This sliding piece sets the angle of an indexer by entering a notch in a hardened plate. Positions run outward from the spindle's axis.

- Notch: 20 degrees between flanks, 12 mm wide at 137.5 mm, root at 136 mm, rim at 145 mm.
- Plate: reaches 7.5 mm to one side of the plunger's axis and 10.5 mm to the other. A 3 mm mask, radius 145.5 mm, lies on the 7.5 mm side.
- Guide: bore 25 mm within 0.003 mm, from 150 to 200 mm.
- Drive: pinion, module 1.5, 17 teeth, axis at 218 mm and 23.75 mm to the side, turning 45 degrees.
- Spring: 11.5 mm across, 56 mm long when seated, its outer end at 261 mm; 117 to 176 N.
- Outward stop at 245 mm.
- Side load up to 2.8 kN if the brake is forgotten.
- At most 0.02 mm of play; greased and oiled.
- 150 a year.

The flanks and the round both wear, and both set the angle, so I choose 16MnCr5, turned, case hardened and ground. The round is 24.985 mm, up to 0.006 mm more, which leaves 0.006 to 0.018 mm of play.

The tip is a wedge, 12 mm wide at its end, which stops 1.5 mm short of the notch's root so that it seats on both flanks. The flanks stay flat for about 9 mm, more than the 7.5 mm that enters the plate, then run out in a 10 mm radius.

Turning 45 degrees at a pitch radius of 12.75 mm moves the rack 10 mm. A length of 97.5 mm puts the tail on its stop at just that point, with the tip 2 mm clear of the mask. Seven rack gaps are milled into one side.

The spring's pocket is 12 mm across and 30 mm deep and leaves 3 mm of steel under the rack. A 6 mm hole right through lets air and oil escape.

The model, in build123d:

```python
"""Plunger. The tip is at z = 0, the rack on +x."""

from math import pi, radians, tan
from build123d import *

CLOSE_FIT = 0.015
WEDGE, WEDGE_L, WEDGE_R = 20, 17.5, 10  # torque cannot cam it out, and it does not stick
TIP_W = 12
TIP_R = 137.5
PLUNGER_D = 25
PLUNGER_L = 97.5
POCKET_D = 12
PLUNGER_POCKET = 30
VENT_D = 6  # lets air and oil out from behind the plunger
RACK_M = 1.5
RACK_LINE = 11
RACK_GAPS = range(-4, 3)
SHAFT_X = 218
LOW = (Align.CENTER, Align.CENTER, Align.MIN)
HIGH = (Align.CENTER, Align.CENTER, Align.MAX)


def bore(d, depth):
    Cylinder(d / 2, depth, align=HIGH, mode=Mode.SUBTRACT)


def end_edges(part, end):
    """The outer rim of a piece's lowest (0) or highest (-1) face."""
    return part.faces().sort_by(Axis.Z)[end].outer_wire().edges()


def rack_gap(module):
    """One gap of a 20 degree rack: (along, depth under the datum line)."""
    side = [(module * (pi / 4 - k * tan(radians(20))), module * k) for k in (-1.25, 1.25)]
    return side + [(-along, depth) for along, depth in side[::-1]]


with BuildPart() as part:
    Cylinder((PLUNGER_D - CLOSE_FIT) / 2, PLUNGER_L, align=LOW)
    chamfer(end_edges(part, -1), 1)
    with BuildSketch(Plane.XZ):
        heel = (TIP_W / 2 + WEDGE_L * tan(radians(WEDGE / 2)), WEDGE_L)
        flank = Polygon((TIP_W / 2, 0), (PLUNGER_D, 0), (PLUNGER_D, WEDGE_L), heel, align=None)
        fillet(flank.vertices().sort_by_distance(heel)[0], WEDGE_R)
        mirror(about=Plane.YZ)
        with Locations([(RACK_LINE, SHAFT_X - TIP_R + k * pi * RACK_M) for k in RACK_GAPS]):
            Polygon(*rack_gap(RACK_M), align=None, rotation=90)
    extrude(amount=PLUNGER_D, both=True, mode=Mode.SUBTRACT)
    with Locations((0, 0, PLUNGER_L)):
        bore(POCKET_D, PLUNGER_POCKET)
        bore(VENT_D, PLUNGER_L)

result = part.part
```
